This upright plate carries one end of a welding positioner's tilting cradle; 400 a year. Positions are (y rearward, z up) from the floor under the tilt axis. At (0, 502) a UCF207 flange bearing, four M12 screws on a 92 mm square, brings 5 kN down, and a 78 mm flange must pass through from outside. The plate stands on a steel rail at z 47 and joins two 40 x 35 steel tubes, centred at y −72 and 194, tops at 242. Inside, a stop at 164 mm from the axis takes 17 kN. A flat table sweeps round 127 mm from the axis, from 45° back to upright in front. Outside, M5 screws hold switch brackets (±9, 412; 90, 493 and 511), a control box (−88 and 223, 272 and 302), a power supply (−19 and 201, 269) and an earth lug (120, 205). Two 12 mm cables cross at (175, 76) and (201, 88).

The plate is welded to rail, tubes and stop, so it is S235, laser cut. Strength hardly matters: the stop's couple, 17 kN × 164 mm, gives 17 MPa across the narrowest part, 283 x 12 mm. The 12 mm thickness gives the bearing's M12 screws one diameter of thread.

The outline follows the table's sweep. The front edge stands 103 mm ahead of the axis, which leaves 24 mm when the table is upright. The rear of the head slopes at about 45° and reaches 108 mm out, square to the table, which leaves 19 mm with it tilted back.

An 82 mm hole lets the 78 mm flange through with 2 mm all round. The eleven M5 threads are blind, 8 mm deep, and cut from the outer face in a jig, so the inner face stays closed. The two cable holes are 16 mm, for grommets. There is also a notch low in the front edge.

CAD program (build123d, mm):

```python
"""Left plate, drawn flat: X runs rearward and Y up from the floor under the tilt axis; the outer face lies at Z 0."""

from math import atan2, cos, degrees, hypot, radians, sin, tan
from build123d import *

def polar(radius, angle):
    return radius * cos(radians(angle)), radius * sin(radians(angle))


def corners(half_x, half_y, x=0, y=0):
    return [(x + i * half_x, y + j * half_y) for i in (-1, 1) for j in (-1, 1)]


def turned(points, angle):
    return [polar(hypot(x, y), degrees(atan2(y, x)) + angle) for x, y in points]


AXIS_Z = 502
TAP_DRILL = {3: 2.5, 4: 3.3, 5: 4.2, 6: 5, 8: 6.8, 10: 8.5, 12: 10.2}
PAD_T = 12
RAIL_H = 35
BASE_Z = PAD_T + RAIL_H
PLATE_T = 12
PLATE_FRONT, PLATE_REAR = -103, 238
PLATE_HEAD = [(PLATE_REAR, 417), (89, 563), (-55, 563), (PLATE_FRONT, 522)]
PLATE_NOTCH = [(PLATE_FRONT, 187), (-45, 128), (-125, BASE_Z)]
PIVOT_HOLE_D = 82
HANG_D = 8
HANG_LEFT = (0, 156)
GROMMET_D = 16
LEFT_CABLES = [(175, 76), (201, 88)]
UCF_SQUARE = 92
UCF_BOLTS = corners(UCF_SQUARE / 2, UCF_SQUARE / 2, 0, AXIS_Z)
SHEET_T = 2
SWITCH_ANGLES = (270, 360)
SWITCH_R = 74
BRACKET_SCREWS = [(SWITCH_R + 16, -9), (SWITCH_R + 16, 9)]
BOX_TAB_W = 26
BOX_TAB_Z = 287
BOX_TAB_SPAN = 30
BOX_TAB_YS = (PLATE_FRONT + SHEET_T + BOX_TAB_W / 2, PLATE_REAR - SHEET_T - BOX_TAB_W / 2)
BOX_SCREWS = [(y, BOX_TAB_Z + side * BOX_TAB_SPAN / 2) for y in BOX_TAB_YS for side in (-1, 1)]
SUPPLY_AT = (91, 269)
SUPPLY_SCREW = 110
EARTH_STUD = (120, 205)
DOWN = (Align.CENTER, Align.CENTER, Align.MAX)


def face_at(origin, normal, x_dir=None):
    return Plane(origin=origin, x_dir=x_dir, z_dir=normal)


def outline(points):
    """A sketch through (x, y) corners; a third number rounds that corner."""
    ends = []
    for k, point in enumerate(points):
        here, before, after = (Vector(*p[:2]) for p in (point, points[k - 1], points[(k + 1) % len(points)]))
        a, b = (before - here).normalized(), (after - here).normalized()
        run = point[2] / tan(radians(a.get_angle(b)) / 2) if len(point) > 2 else 0
        ends.append((here + a * run, -a, here + b * run))
    with BuildSketch() as sketch:
        with BuildLine():
            for k, (start, heading, end) in enumerate(ends):
                Line(ends[k - 1][2], start)
                if start != end:
                    TangentArc(start, end, tangent=heading)
        make_face()
    return sketch.sketch


def holes(points, d, plane=Plane.XY, depth=None):
    with Locations(plane), Locations(*points):
        if depth:
            Cylinder(d / 2, depth, align=DOWN, mode=Mode.SUBTRACT)
        else:
            Hole(d / 2)


def drilled(points, d, depth, plane):
    """Blind holes that end in the drill's point."""
    holes(points, d, plane, depth)
    with Locations(plane.offset(-depth)), Locations(*points):
        Cone(0, d / 2, d / 2 / tan(radians(59)), align=DOWN, mode=Mode.SUBTRACT)


def under(z=0):
    """The underside at z; its second coordinate runs against y."""
    return face_at((0, 0, z), (0, 0, -1), (1, 0, 0))


def flipped(points):
    return [(x, -y) for x, y in points]


def side_plate():
    with BuildPart() as part:
        extrude(outline([(PLATE_REAR, BASE_Z), *((*p, 5) for p in PLATE_HEAD), *PLATE_NOTCH]), PLATE_T, dir=(0, 0, 1))
        holes([(0, AXIS_Z)], PIVOT_HOLE_D)
        holes(UCF_BOLTS, 12)
    return part.part


BRACKET_SPOTS = [(y, AXIS_Z + z) for angle in SWITCH_ANGLES for y, z in turned(BRACKET_SCREWS, angle)]
SUPPLY_SPOTS = [(SUPPLY_AT[0] + way * SUPPLY_SCREW, SUPPLY_AT[1]) for way in (-1, 1)]
ELECTRIC_SPOTS, ELECTRIC_TAP, ELECTRIC_DRILL = [*BRACKET_SPOTS, *BOX_SCREWS, *SUPPLY_SPOTS, EARTH_STUD], 8, 9.5  # blind M5 in the outer face

with BuildPart() as part:
    add(side_plate())
    holes(flipped(ELECTRIC_SPOTS), 5, under(), ELECTRIC_TAP)
    drilled(flipped(ELECTRIC_SPOTS), TAP_DRILL[5], ELECTRIC_DRILL, under())
    holes(LEFT_CABLES, GROMMET_D)
    holes([HANG_LEFT], HANG_D)

result = part.part
```
